An instrument's cable bundle comes down beside a machine's column and has to be strapped there at several heights. Needed: a holder for it, 60 a year.

Positions are given as distance out from the column's left side, distance back from its front, and height above the floor.
- The column's side has M5 threads 130 mm back, at heights 1,580, 1,820 and 2,060.
- A side panel begins 150 mm back.
- A hand pendant hangs in front, up to 97 mm back and up to 1,690 high.
- Behind is a control box, whose front starts 205 mm back.
- Straps are up to 8 mm wide. The bundle runs about 65 mm out and may pull with 100 N in any direction.
- It must be possible to move a strap without tools.

Straps need slots and the column needs a flange, so one folded sheet is enough: 2 mm DC01, laser cut, bent once and powder coated. At sixty a year it needs no tool of its own.

The face stands across the column's side, 100 mm back, in the gap between pendant and control box. It clears the pendant by 3 mm. The flange turns backwards along the column and ends 145 mm back, 5 mm before the side panel. Three 5.5 mm holes match the threads.

Seven slots, 82 x 9 mm, are centred 65 mm out, on a pitch of 47.5 mm with one place left free. A strap passes through any two of them and can be moved by hand.

A pull of 100 N to the front bends the sheet at the fold with 6.5 Nm. A strap pulls at one height, on the 38.5 mm wide strip between two slots, so the face's full 557 mm don't share this. The pull can spread only where the slots end, 24 mm from the column. At about 45 degrees to both sides, it reaches 38.5 + 2 x 24 = 86.5 mm of the fold: 6,500 / (86.5 x 2² / 6) = 113 MPa. At the slots' ends the strip alone would have to take 100 x 41 = 4,100 Nmm, which is 160 MPa. But the sheet beyond the slots ties its outer end to the next strips. Even if only one of them helps, it takes 5/32 of the pull there: (4,100 - 100 x 5/32 x 82) / (38.5 x 2² / 6) = 110 MPa. DC01 yields at 140 MPa or more, so the sheet holds. The face is 131 mm wide at the foot and widens to 234 mm at the top.

CAD program (CadQuery, mm):

```python
"""Slotted bracket. The instrument's cable bundle is strapped to its slots.
x is measured from the column's middle: its left side is at x = -200, and out is -x. y runs back from the column's front, z up from the floor."""

import cadquery as cq

COLUMN_W = 400
SIDE_X = COLUMN_W / 2
PANEL_T = 2
BRACKET_Y, BRACKET_X, BRACKET_Z, BRACKET_KNEE, BRACKET_FOOT_X, BRACKET_FLANGE = 100, -434, (1544, 2101), 1892, -331, 45
BRACKET_SLOT, BRACKET_SLOT_X, BRACKET_SLOT_Z, BRACKET_SLOT_PITCH, BRACKET_SLOTS = (82, 9), -265, 1597, 47.5, (0, 1, 2, 3, 5, 6, 7)
BRACKET_SCREW_Y, BRACKET_SCREW_Z = 130, (1580, 1820, 2060)
CLEARANCE = {3: 3.4, 4: 4.5, 5: 5.5, 6: 6.6, 8: 9, 10: 11, 12: 13.5, 16: 17.5, 20: 22}


def bracket_face():
    """The slotted face, up to its bend."""
    front = cq.Workplane("XZ", origin=(0, BRACKET_Y, 0))
    return (
        front.polyline([(edge, BRACKET_Z[0]), (edge, BRACKET_Z[1]), (BRACKET_X, BRACKET_Z[1]), (BRACKET_X, BRACKET_KNEE), (BRACKET_FOOT_X, BRACKET_Z[0])])
        .close()
        .extrude(-t)
        .edges("|Y")
        .filter(lambda e: e.Center().x < edge - 1)
        .fillet(5)
        .copyWorkplane(front)
        .pushPoints([(BRACKET_SLOT_X, BRACKET_SLOT_Z + k * BRACKET_SLOT_PITCH) for k in BRACKET_SLOTS])
        .slot2D(*BRACKET_SLOT)
        .cutBlind(-t)
    )


t = PANEL_T
edge = -SIDE_X - 2 * t

flange = (
    cq.Workplane("XY", origin=(0, 0, BRACKET_Z[0]))
    .moveTo(edge - 1, BRACKET_Y)
    .lineTo(edge, BRACKET_Y)
    .tangentArcPoint((2 * t, 2 * t))
    .lineTo(-SIDE_X, BRACKET_Y + BRACKET_FLANGE)
    .lineTo(-SIDE_X - t, BRACKET_Y + BRACKET_FLANGE)
    .lineTo(-SIDE_X - t, BRACKET_Y + 2 * t)
    .tangentArcPoint((-t, -t))
    .lineTo(edge - 1, BRACKET_Y + t)
    .close()
    .extrude(BRACKET_Z[1] - BRACKET_Z[0])
)

result = (
    bracket_face()
    .union(flange)
    .copyWorkplane(cq.Workplane("YZ", origin=(-SIDE_X, 0, 0)))
    .pushPoints([(BRACKET_SCREW_Y, z) for z in BRACKET_SCREW_Z])
    .circle(CLEARANCE[5] / 2)
    .cutBlind(-t)
)
```
